- Half of a coupling that turns a spindle without play while the spindle slides 12 mm along its axis. 300 a year.
- Datum: the turning axis and the pad's front end.
- Below: a flat on the motor's finger, 3.8 mm under the axis, with M2 threads on the centre line, 10.2 and 15.2 mm back.
- The finger has a thin neck, its middle 32.5 mm back, and yields there with 1.7 N/mm at the rollers, so that they follow the track.
- Above: a steel track on the spindle, 11.6 mm wide, its face 1.7 mm over the axis.
- Between them: a 3 mm tube on the axis, not to be touched.
- Two ball bearings, 1.5 x 4 x 2 mm, roll on the track, centred 4.8 mm to each side and 2.2 mm back.
- Two magnets, 2 mm across and 2 long, must hold them there; the magnets pull with 1.4 N in all.
- Torque: 2 mN m lasting, 4.2 peak. The rotor must be trimmed for balance.
- Everything turns within a radius of 7 mm.

The pad has to fit round a tube and between two faces 5.5 mm apart. It is milled from 6061-T6, 18 mm long and 10.4 wide, and black anodised.

A groove of 3.8 mm runs its whole length and clears the tube by 0.4 mm at the sides and below. The screws sink into its floor.

At the front the pad narrows to 7.2 mm, so that the rollers stand outside it with 0.2 mm to spare. Their pins are bonded in a cross hole 0.3 mm below the axis, which brings a 4 mm roller's top to the track at 1.7.

The magnets sit close behind, at 6 mm, in pockets 3.6 mm to each side. The pad's top stays 0.25 mm under the track, so only the rollers touch. They pull 26.5 mm from the middle of the finger's neck and the rollers stand 30.3 mm from it, so the rollers get 1.4 x 26.5 / 30.3 = 1.22 N. At 3.8 mm, the rollers' inner edge, the grip holds 4.6 mN m, and at their middle 5.9, against 4.2 at peak. That is with the neck straight: bending it up to the track costs the rollers 1.7 N/mm, so at peak the inner edge allows (1.22 - 4.2 / 3.8) / 1.7 = 0.07 mm. Where the rollers stand further short of the track, foil under the pad must make it up. A tapped hole in one side takes a set screw that trims the balance.

The part in FreeCAD (millimetres):

```python
"""Slide pad. The turning axis is z, with the pad's front end at z = 0; x points up, to the track."""

import FreeCAD as App
import Part
from FreeCAD import Vector

FINGER_FACE = 2.1
TRACK = (30.5, 11.6, 0.4)
TRACK_FACE = FINGER_FACE - TRACK[2]
DRIVER_FACE = -3.8
PAD_L, PAD_W, PAD_NOSE = 18, 10.4, (7.2, 4.4)
PAD_GROOVE, PAD_FLOOR = 3.8, -1.9
PAD_ROLLER = (1.5, 2.1, 3.3, 4, 2)
PAD_ROLLER_Z = 2.2
PAD_ROLLER_X = TRACK_FACE - PAD_ROLLER[3] / 2
BOND_PLAY = 0.05
PAD_MAGNET, PAD_MAGNET_Y, PAD_MAGNET_Z, PAD_GAP = (2, 2), 3.6, 6, 0.25  # together they pull with 1.4 N
PAD_TOP = TRACK_FACE - PAD_GAP
PAD_SCREW_Z, PAD_HOLE, PAD_SINK = (10.2, 15.2), 2.2, 4.6
TRIM_Z = PAD_SCREW_Z[1]  # a set screw in the pad's side trims the rotor's balance
X, Y = Vector(1, 0, 0), Vector(0, 1, 0)

height = PAD_TOP - DRIVER_FACE
nose = Part.makeBox(height, PAD_NOSE[0], PAD_NOSE[1], Vector(DRIVER_FACE, -PAD_NOSE[0] / 2, 0))
body = Part.makeBox(height, PAD_W, PAD_L - PAD_NOSE[1], Vector(DRIVER_FACE, -PAD_W / 2, PAD_NOSE[1]))
pad = nose.fuse(body).removeSplitter()
pad = pad.cut(Part.makeBox(height, PAD_GROOVE, PAD_L, Vector(PAD_FLOOR, -PAD_GROOVE / 2, 0)))

for z in PAD_SCREW_Z:
    floor = Vector(PAD_FLOOR, 0, z)
    pad = pad.cut(Part.makeCylinder(PAD_HOLE / 2, height + 2, Vector(DRIVER_FACE - 1, 0, z), X))
    # 90 degree countersink
    pad = pad.cut(Part.makeCone(PAD_SINK / 2, PAD_HOLE / 2, (PAD_SINK - PAD_HOLE) / 2, floor, -X))
    # the screw's head also needs room between the groove's walls
    pad = pad.cut(Part.makeCylinder(PAD_SINK / 2, height, floor, X))

for side in (-1, 1):
    top = Vector(PAD_TOP, side * PAD_MAGNET_Y, PAD_MAGNET_Z)
    pad = pad.cut(Part.makeCylinder((PAD_MAGNET[0] + BOND_PLAY) / 2, PAD_MAGNET[1], top, -X))

pad = pad.cut(
    Part.makeCylinder((PAD_ROLLER[0] + BOND_PLAY) / 2, PAD_W, Vector(PAD_ROLLER_X, -PAD_W / 2, PAD_ROLLER_Z), Y)
)
pad = pad.cut(Part.makeCylinder(2 / 2, PAD_W / 2, Vector(PAD_ROLLER_X, PAD_W / 2, TRIM_Z), -Y))

result = pad.removeSplitter()
Part.show(result)
```
